Loads of up to 10 N are screwed to this moving top of a small linear slide, used in clean-room air; 300 are needed a year. It sits on a steel carriage, 20 mm wide and 52 mm long, with four M2 threads on a 15 × 25 mm rectangle, the 25 mm along the travel. Measured from the centre of the carriage's top, fixed walls on both sides reach up to 1.3 mm below it, a read head beside the carriage reaches 2 mm below it, a fixed cover starts 18.3 mm to one side, and a 4.2 mm hole in the centre opens onto a fixed screw head, 2 mm down, over which the carriage runs; load holders need one flat plane, with M2 threads on 25 and 30 mm squares and M1.6 threads on 16 and 20 mm squares, and their screws must never reach what lies beside the carriage.

Low weight and many small threads point to 6061, milled from both sides and anodised. The top is 36 × 52 mm, which leaves 0.3 mm to the cover. A 20.1 mm wide seat, 1 mm deep, drops over the carriage and locates the table sideways. The sides then hang 0.3 mm above the fixed walls.

Loads rest on five pads, raised by 0.2 mm. Only these are lapped after anodising, so they form one bright plane without working the whole top. The gaps between them are wide enough for a cutter.

Above the carriage the table is 2.5 mm thick, and 17 load holes go through. Six of these, the M1.6 holes 10 mm to either side, are half over the carriage's edge, which stops their screws. Load screws must go less than 2.5 mm deep: longer ones press on the carriage and lift the table, and in the middle hole one that goes 4.5 mm deep strikes the fixed screw head. The ten M2 holes beyond the carriage are blind: 2.5 mm of thread, drilled 3.1 mm deep, with 0.4 mm of floor. They are finished with a flat-ended cutter, as a drill's point, 0.5 mm long, would break through. No load screw can pass them to the read head. Two crosses and three holes on the middle line fill the pattern. The four fixing screws have 4.7 mm countersinks, so their heads lie 0.15 mm under the pads.

CAD program (CadQuery, mm):

```python
"""Table. z = 0 is the underside of its sides, 1 mm below the carriage's top; the travel is along y."""

import cadquery as cq

LENGTH = 52
CORNER_R = 1
M3, M2, M1_6 = 3, 2, 1.6
CORE = {M3: 2.5, M2: 1.6, M1_6: 1.25}
CLEAR = {M2: 2.2, M1_6: 1.8}
SINK_D = 4.7
GUIDE_TOP = 11
CARRIAGE_W = 20
TABLE_W, TABLE_Z, TABLE_H, TABLE_EDGE = 36, 10, 3.3, 0.3
TABLE_SEAT_W = CARRIAGE_W + 0.1
PAD_H, PAD_MARGIN, PAD_R, PAD_MOUTH_R = 0.2, 0.8, 1, 2.5
PAD_WAIST, PAD_FLARE, PAD_GROOVE = 4, 1.2, 2
MID_PAD_L, TAPER_PAD_FROM = 5, 6.2


def corners(across, along):
    return [(i * across / 2, j * along / 2) for i, j in ((-1, -1), (1, -1), (1, 1), (-1, 1))]


def cross(reach):
    return [(0, -reach), (reach, 0), (0, reach), (-reach, 0)]


TABLE_SCREWS = corners(15, 25)
MOUNT_SQUARE = 30
MOUNT_HOLES = corners(MOUNT_SQUARE, MOUNT_SQUARE)
TABLE_HOLES = {M1_6: corners(16, 16) + corners(20, 20) + cross(10),
               M2: corners(25, 25) + MOUNT_HOLES + cross(15) + [(0, -20), (0, 0), (0, 20)]}  # the load's screws go less than 2.5 deep
BLIND_HOLES = [(x, y) for x, y in TABLE_HOLES[M2] if abs(x) > CARRIAGE_W / 2]
BLIND_THREAD, BLIND_DRILLED = 2.5, 3.1
THROUGH_HOLES = {thread: [at for at in places if at not in BLIND_HOLES] for thread, places in TABLE_HOLES.items()}


def pads():
    """The five lands on which the load sits, lapped bright after anodising."""
    end = LENGTH / 2 - PAD_MARGIN
    inner = PAD_WAIST / 2
    outer = inner + PAD_GROOVE
    mouth = outer + PAD_FLARE
    plane = cq.Workplane("XY", origin=(0, 0, TABLE_H))
    groove = (
        plane.moveTo(inner + PAD_FLARE, -end)
        .threePointArc((inner, 0), (inner + PAD_FLARE, end))
        .lineTo(mouth, end)
        .threePointArc((outer, 0), (mouth, -end))
        .close()
        .extrude(PAD_H)
    )
    gap_y = (MID_PAD_L / 2 + TAPER_PAD_FROM) / 2
    gaps = (
        plane.pushPoints([(0, -gap_y), (0, gap_y)])
        .rect(PAD_WAIST + PAD_GROOVE, TAPER_PAD_FROM - MID_PAD_L / 2)
        .extrude(PAD_H)
    )
    lands = (
        plane.rect(TABLE_W - 2 * PAD_MARGIN, 2 * end)
        .extrude(PAD_H)
        .cut(groove)
        .cut(groove.mirror("YZ"))
        .cut(gaps)
    )

    def at_mouth(edge):
        return abs(abs(edge.Center().x) - mouth) < 0.05

    lands = lands.edges("|Z").filter(lambda e: not at_mouth(e)).fillet(PAD_R)
    return lands.edges("|Z").filter(at_mouth).fillet(PAD_MOUTH_R)


table = (
    cq.Workplane("XY")
    .box(TABLE_W, LENGTH, TABLE_H, centered=(True, True, False))
    .edges("|Z")
    .fillet(CORNER_R)
    .faces(">Z")
    .edges()
    .chamfer(TABLE_EDGE)
    .union(pads())
    .cut(cq.Workplane("XY").box(TABLE_SEAT_W, LENGTH, GUIDE_TOP - TABLE_Z, centered=(True, True, False)))
    .copyWorkplane(cq.Workplane("XY", origin=(0, 0, TABLE_H + PAD_H)))
)
for thread, places in THROUGH_HOLES.items():
    table = table.pushPoints(places).hole(thread)
table = table.pushPoints(BLIND_HOLES).cboreHole(CORE[M2], M2, BLIND_THREAD, BLIND_DRILLED)
table = table.pushPoints(TABLE_SCREWS).cskHole(CLEAR[M2], SINK_D, 90)

result = table
```
